A film slitter has a sheet cabinet against each of its two side frames, and because the frame plate's top edge slopes down toward the front, a wedge-shaped gap is left open there under the cabinet's roof. Seen from the inner corner between the cabinet's front wall and roof, which has a 2 mm bend radius, the frame's edge meets the front wall 152 mm below and rises in a straight line to the roof 403 mm behind. The closing piece has to keep dust out of both cabinets, one on the left and one mirrored on the right, 60 pieces a year in all; it carries no load.

What is asked for is a cover over a wedge 403 mm long and 152 mm high. The piece is a flat blank that follows the front wall and the roof, where it is welded in, and laps over the frame's face along the slope.

Its lower edge follows the frame's edge about 20 mm lower. The lap closes the gap without a weld to the frame, so the cabinet can still be taken off. It also makes the blank 173 mm high at the front and leaves 18 mm at its rear end, where a true wedge would run out to a point.

The top front corner has a 2 mm radius to fit into the bend of the cabinet's sheet.

With no folds and no holes, the same blank turned over serves the other side. It is laser cut from 2 mm DC01, ample for a piece without load, and powder coated together with the welded cabinet.

CAD program (FreeCAD, mm):

```python
"""Cabinet gusset. Closes a cabinet above the side frame's slope.

Drawn in the machine's coordinates: x runs to the rear, y up from the floor.
The inner corner between the cabinet's front wall and roof lies at (1062, 1338).
"""

import FreeCAD as App
import Part
from FreeCAD import Vector

SHEET = 2
FRAME_FRONT = 1060
FRAME_Z = (90, 1340)
FRAME_BEVEL = (1470, 1185)  # where the slope meets the top and the front

front, top = FRAME_FRONT + SHEET, FRAME_Z[1] - SHEET
points = [
    Vector(front, FRAME_BEVEL[1] - 20, 0),
    Vector(FRAME_BEVEL[0], top - 18, 0),
    Vector(FRAME_BEVEL[0], top, 0),
    Vector(front, top, 0),
]
gusset = Part.Face(Part.makePolygon(points + points[:1])).extrude(Vector(0, 0, SHEET))

corner = Vector(front, top, SHEET / 2)
gusset = gusset.makeFillet(SHEET, [e for e in gusset.Edges if (e.CenterOfMass - corner).Length < 1e-3])

result = gusset
Part.show(result)
```
